- A wheel that passes the motor's torque to the centre gear of a hollow reducer, in a robot's turning base.
- Heights are from the centre gear's seat, a face 110 mm across with six M6 threads, 12 deep, on a 94 circle.
- A pilot of 70.01 mm rises from the seat to 28.
- Pinion: module 2, 26 teeth, 20° pressure angle, 125 mm from the axis, with teeth from -1 to 18.
- A ball bearing 70 x 90 x 10 sits on the same pilot from 18 upward. Only its inner ring, about 77 across, may be touched.
- The housing is 205 mm in bore, with its roof at 18.
- Peak torque 83 N m, at up to 1,040 rpm, in grease, for years without attention.
- Yearly need: 400.

Centre distance and module fix the teeth: 125 = 2 × (26 + z) / 2, so z = 99. The tip circle is 202, which leaves 1.5 all round in the housing.

The tooth force is 83 / 0.099 = 838 N. On a face of 16 that is only 26 MPa before the form factor, so strength doesn't settle the material. Wear does, at a pitch-line speed of 10.8 m/s. The wheel is turned from 16MnCr5, hobbed and case hardened, and its bore is then ground to 70.04 to run true on the pilot.

The toothed disc is 16 thick and stays 2 below the roof. A hub of 76 rises to 18 and meets the bearing's inner ring alone. The pinion's teeth overlap the wheel's on both sides.

Six counterbores, 11 across and 7 deep, sink the M6 heads below the face.

CAD program (FreeCAD, mm):

```python
"""J1 gear wheel."""

import math
import FreeCAD as App
import Part
from FreeCAD import Vector

LEAD = 0.5  # lead-in chamfer of seats, spigots and shaft ends
SLIP = 0.04  # added to the bore; it leaves 0.03 on the pilot of 70.01
CLEAR = {2: 2.4, 3: 3.4, 4: 4.5, 5: 5.5, 6: 6.6, 8: 9, 10: 11, 12: 13.5}
ORIGIN, Z = Vector(0, 0, 0), Vector(0, 0, 1)


def polar(r, angle):
    return r * math.cos(math.radians(angle)), r * math.sin(math.radians(angle))


def ring(circle, count, first=0):
    return [polar(circle / 2, first + 360 * k / count) for k in range(count)]


def revolved(profile):
    """Revolves corners (r, z) about the z axis."""
    points = [Vector(r, 0, z) for r, z in profile]
    return Part.Face(Part.makePolygon(points + points[:1])).revolve(ORIGIN, Z, 360)


PRESSURE_ANGLE, BACKLASH = 20, 0.06  # backlash x module, off each gear


def flank(module, teeth):
    """Radius and half angle of an involute tooth, from root to tip."""
    pitch, involute = module * teeth / 2, lambda a: math.tan(a) - a
    base, root, tip = pitch * math.cos(math.radians(PRESSURE_ANGLE)), pitch - 1.25 * module, pitch + module
    half = lambda r: math.degrees((math.pi / 2 - BACKLASH) / teeth + involute(math.radians(PRESSURE_ANGLE)) - involute(math.acos(base / r)))
    return [(r, half(r)) for r in (root, pitch, tip)]


def hobbed(blank, module, teeth, low, high):
    """Cuts the tooth gaps into a blank; a tooth stands on +x."""
    side = [Vector(*polar(r, 180 / teeth - a), low - 1) for r, a in flank(module, teeth)]
    other = [Vector(p.x, -p.y, p.z) for p in side]
    out = Vector(module, 0, 0)
    gap = Part.Wire([
        Part.Arc(*side).toShape(),
        Part.LineSegment(side[-1], side[-1] + out).toShape(),
        Part.LineSegment(side[-1] + out, other[-1] + out).toShape(),
        Part.LineSegment(other[-1] + out, other[-1]).toShape(),
        Part.Arc(*other[::-1]).toShape(),
        Part.LineSegment(other[0], side[0]).toShape(),
    ])
    cutter = Part.Face(gap).extrude(Vector(0, 0, high - low + 2))
    return blank.cut([cutter.rotated(ORIGIN, Z, 360 * (k + 0.5) / teeth) for k in range(teeth)])


J1_WHEEL_BORE = 70
J1_MODULE = 2
J1_WHEEL_TEETH = 99
RIM_R, RIM_TOP = J1_MODULE * (J1_WHEEL_TEETH + 2) / 2, 16
HUB_R, HUB_TOP = 76 / 2, 18
BORE_R = (J1_WHEEL_BORE + SLIP) / 2
SINK_D, SINK_DEPTH = 11, 7

wheel = revolved([
    (RIM_R - LEAD, 0),
    (RIM_R, LEAD),
    (RIM_R, RIM_TOP - LEAD),
    (RIM_R - LEAD, RIM_TOP),
    (HUB_R, RIM_TOP),
    (HUB_R, HUB_TOP - LEAD),
    (HUB_R - LEAD, HUB_TOP),
    (BORE_R + LEAD, HUB_TOP),
    (BORE_R, HUB_TOP - LEAD),
    (BORE_R, LEAD),
    (BORE_R + LEAD, 0),
])
# The seam of the rim falls in a tooth gap
wheel = wheel.rotated(ORIGIN, Z, 180 / J1_WHEEL_TEETH)
wheel = hobbed(wheel, J1_MODULE, J1_WHEEL_TEETH, 0, RIM_TOP)

# Screw holes, counterbored from the top of the rim
at = ring(94, 6)
wheel = wheel.cut([Part.makeCylinder(CLEAR[6] / 2, RIM_TOP + 2, Vector(x, y, -1)) for x, y in at])
wheel = wheel.cut([Part.makeCylinder(SINK_D / 2, SINK_DEPTH + 1, Vector(x, y, RIM_TOP - SINK_DEPTH)) for x, y in at])

result = wheel
Part.show(result)
```
